This wall closes one side of a spraying drone's hub, where the battery plugs go in; 200 are needed a year. Measure x outward from the hub's axis through the middle of that side, and z up from the floor plate.

- Floor and roof plates are 2.5 mm thick and 58 mm apart. They must seat on the hinge brackets, not on this wall.
- Both plates have a slot of 11.2 x 1.25 mm at x = 182.2, y = ±48.0, splayed outward at 33° to x.
- The brackets to left and right are 34 mm wide. They stand on lines 22.5° either side of x, from radius 192 outward.
- Two battery sockets have their mouths at x = 156, y = ±17, z = 18. The plug noses are 10 mm wide and 22 mm high, and the plug bodies stop at x = 158.
- Spray and rinse water hit it; it carries no flight load.

Only 2 mm lies between the sockets' mouths and the plug bodies, so the wall has to be thin sheet there. I use 0.91 mm 5052, laser-cut and bent twice, which takes the 1.2 mm inside radius without cracking.

The middle stands at x = 157. From it two 71 mm wings run outward along the slots and end about 0.5 mm from the brackets, which closes the bay without touching them.

The wall is 57.7 mm high in a 58 mm gap, so the plates clamp on the brackets. One 10 mm wide tab at the top and bottom of each wing stands in the plates' slots. That locates the panel without screws, and the tabs stay inside the plates' thickness.

The two windows are 11.5 x 23.5 mm, 0.75 mm larger than the plug noses all round. The sockets guide the plugs, not the sheet edges.

The model, in CadQuery:

```python
"""Inlet panel. On the left, with the windows that the battery plugs go through."""

import math
import cadquery as cq

HUB_DEPTH = 58
HUB_FLAT = 160
FLAT_W = 60
WING_ANGLE = 57
PANEL_T, PANEL_INSET, PANEL_BEND, WING_L = 0.91, 3, 1.2, 71
PANEL_H = HUB_DEPTH - 0.3  # so that the plates seat on the brackets
TAB_AT = 30
TAB_W = 10
TAB_H = 2.3
INLET_Y = 17
INLET_Z = 18
INLET_NOSE = (10, 10, 22)


def wing_root(inset):
    return HUB_FLAT - inset, FLAT_W / 2 + inset * math.tan(math.radians(WING_ANGLE / 2))


WING_ROOT = wing_root(PANEL_INSET)


def on_wing(root, length):
    return root[0] + length * math.sin(math.radians(WING_ANGLE)), root[1] + length * math.cos(math.radians(WING_ANGLE))


def make_side_panel():
    """Closes the bay between two brackets, and stands in slots of both plates."""
    tip = on_wing(WING_ROOT, WING_L)
    tab = on_wing(WING_ROOT, TAB_AT)
    dx = PANEL_T / 2 * math.cos(math.radians(WING_ANGLE))
    dy = PANEL_T / 2 * math.sin(math.radians(WING_ANGLE))
    half = [
        wing_root(PANEL_INSET + PANEL_T / 2),
        (tip[0] - dx, tip[1] + dy),
        (tip[0] + dx, tip[1] - dy),
        wing_root(PANEL_INSET - PANEL_T / 2),
    ]
    panel = (
        cq.Workplane("XY")
        .polyline(half + [(x, -y) for x, y in reversed(half)])
        .close()
        .extrude(PANEL_H)
    )
    # inside of the bends, then outside
    panel = panel.edges("|Z").edges(">>X[1]").fillet(PANEL_BEND)
    panel = panel.edges("|Z").edges("<X").fillet(PANEL_BEND + PANEL_T)

    tabs = (
        cq.Workplane("XY")
        .box(TAB_W, PANEL_T, PANEL_H + 2 * TAB_H)
        .rotate((0, 0, 0), (0, 0, 1), 90 - WING_ANGLE)
        .translate((tab[0], tab[1], PANEL_H / 2))
    )
    return panel.union(tabs).union(tabs.mirror("XZ"))


def inlet_windows():
    return (
        cq.Workplane("YZ", origin=(HUB_FLAT, 0, 0))
        .pushPoints([(-INLET_Y, INLET_Z), (INLET_Y, INLET_Z)])
        .rect(INLET_NOSE[1] + 1.5, INLET_NOSE[2] + 1.5)
        .extrude(-2 * PANEL_INSET)
        .edges("|X")
        .fillet(1)
    )


result = make_side_panel().cut(inlet_windows())
```
